A motor starter's door carries two pushbuttons in standard 22 mm holes. This part is the fixed body that guides and seals one button. Distances are from the door's outer face.

- Door: 2 mm thick, hole 22.4 mm. A 22 × 2 mm O-ring round the hole is squeezed to 1.6 mm, inside a 1.6 mm label plate with a 27 mm hole.
- Cap: 26 mm across, skirt 8.1 mm in front at rest, 4.5 mm travel to a stop. The start cap's face, 13.5 mm in front, must not be worked by a flat hand.
- Stem: 6 mm, fitted from behind. Its O-ring, 6.5 mm outside, sits 12.5 mm behind at rest; its head stops 21 mm behind.
- Spring: 8 mm outside, from 4 mm in front to 9 mm behind, 9.5 N pressed.
- A 5 mm thick fork with an 18 mm slot holds the body from behind. Two pointed M3 screws in the fork push off the door's inner face: they draw the body back onto its O-ring, and bite into the door to earth the body and keep the fork from turning.
- IP65, -20 to +40 °C. 4,000 a year.

The body has to seal twice, at the door and at the stem, and give the cap both its end stops. I chose die-cast zinc: turned from 29 mm bar, about three quarters of the metal would become chips, and the flats would need milling.

- The 29 mm head covers the O-ring and overlaps the label plate by 1 mm all round.
- Its rim is 13 mm in front, so a flat hand moves the start cap only 0.5 mm of its 4.5 mm.
- The cup's floor is at 3.6 mm, where the skirt lands after 4.5 mm.
- Two flats, 17.6 mm apart, run from 2.1 to 8 mm behind. The fork slides in there, pulls on the round shoulder behind them and stops the body turning.
- The stem's bore is reamed to 6.1 mm and is 12 mm long with its mouth, so the stem's O-ring stays inside it through the whole travel. A 7.1 mm mouth tapers at 20 degrees a side, to squeeze the ring in without cutting it.

The model, in CadQuery:

```python
"""Bezel."""

import cadquery as cq

DRAFT = 1
BARREL = 22
SQUEEZED = 1.6
BEZEL = 29
BEZEL_TOP = 13
CAP = 26
BEZEL_FLOOR = 3.6
WELL = -9
GUIDE_END = -21
STEM_BORE = 6.1
WAIST = 17.6
WAIST_Z = (-2.1, -8)
LEAD_IN = (7.1, 1.5, 20)
WALL = 2


def boss(d, z0, z1, draft=DRAFT):
    """Extrudes a circle from z0 to z1, narrowing by the draft."""
    return cq.Workplane("XY", origin=(0, 0, z0)).circle(d / 2).extrude(z1 - z0, taper=draft)


waist = (
    cq.Workplane("XY", origin=(0, 0, WAIST_Z[0]))
    .pushPoints([(0, s * (WAIST / 2 + 2)) for s in (-1, 1)])
    .rect(BARREL, 4)
    .extrude(WAIST_Z[1] - WAIST_Z[0])
)

result = (
    boss(BEZEL, SQUEEZED, BEZEL_TOP)
    .faces(">Z").edges().fillet(0.6)
    .union(boss(BARREL + 0.1, SQUEEZED, WELL - WALL, draft=0.5))
    .cut(waist)
    .union(boss(11, WELL - WALL, GUIDE_END))
    .cut(boss(CAP + 0.7, BEZEL_TOP, BEZEL_FLOOR))
    .cut(boss(14.5, BEZEL_FLOOR, WELL, draft=2))
    .edges()
    .filter(lambda e: any(abs(e.Center().z - z) < 0.01 for z in (WELL, WELL - WALL)))
    .fillet(0.5)
    .cut(boss(STEM_BORE, WELL, GUIDE_END, draft=0))
    .cut(boss(LEAD_IN[0], GUIDE_END, GUIDE_END + LEAD_IN[1], draft=LEAD_IN[2]))
)
```
